Blots are exposed for up to ten minutes in full darkness behind a hinged door, and the gap round its 290 x 294 mm opening must pass no light. A bead 2 mm wide, 296 x 300 mm inside its inner edge, stands round the opening, and the shut door's flat steel back stops 3.5 mm from the bead's crest; measured from the opening's middle, hinge leaves reach in to 158 mm on the left and magnets to 157 mm on the right. Two 15 N magnets hold the door, which must shut on them by itself and open with 35 N at most, in a cabinet that is wiped with 70% ethanol, lit by 302 nm lamps and made 1,000 times a year.

Soft foam can close this seam without fighting the magnets. The seal is a single frame, cut on a steel-rule die from 5 mm black foam with a wipe-clean skin that stands ultraviolet, and stuck to the door's back. Being one piece, it has no joints at the corners for light to find.

The bead leaves 3.5 mm for the foam, so it sinks in by 1.5 mm, or 30%. At that squeeze the foam presses with 2.5 kPa, and on a bead 1,183 mm long and 2 mm wide this makes 1,183 x 2 x 0.0025 = 5.9 N. The bead also drags down the foam beside it, so the true push is greater, but at most that of the whole 10 mm web: 1,183 x 10 x 0.0025 = 29.6 N. It acts about halfway between hinges and magnets, so the magnets bear about half of it, 15 N at most against their 30 N. That holds a shut door, but does not yet show that the door shuts by itself: the foam meets the bead before the door meets the magnets, and across a gap of even 1 mm they pull only a fraction of their 30 N. This must be tried on a first door, let go where the foam just touches along the magnets' side; if it stays ajar, the foam must be softer.

The frame measures 308 x 312 mm outside and 288 x 292 mm inside. Its 10 mm web puts the bead in the middle with 4 mm of foam to either side, which allows for a door that hangs slightly off. The outside edge stays 4 mm from the hinge leaves and 3 mm from the magnets.

CAD program (CadQuery, mm):

```python
"""Door seal, seen from the front: x runs from the cabinet's middle and y up from the table, so the opening's middle is at (10, 446)."""

import cadquery as cq

FOAM = 5
DOORWAY = (10, 446, 290, 294)


def frame(x, z, width, height, out=0, radius=6):
    """A rounded rectangle, grown by out, as a piece of foam."""
    return (
        cq.Workplane("XY", origin=(x, z, 0))
        .rect(width + 2 * out, height + 2 * out)
        .extrude(FOAM)
        .edges("|Z")
        .fillet(radius + out)
    )


result = frame(*DOORWAY, 9).cut(frame(*DOORWAY, -1))
```
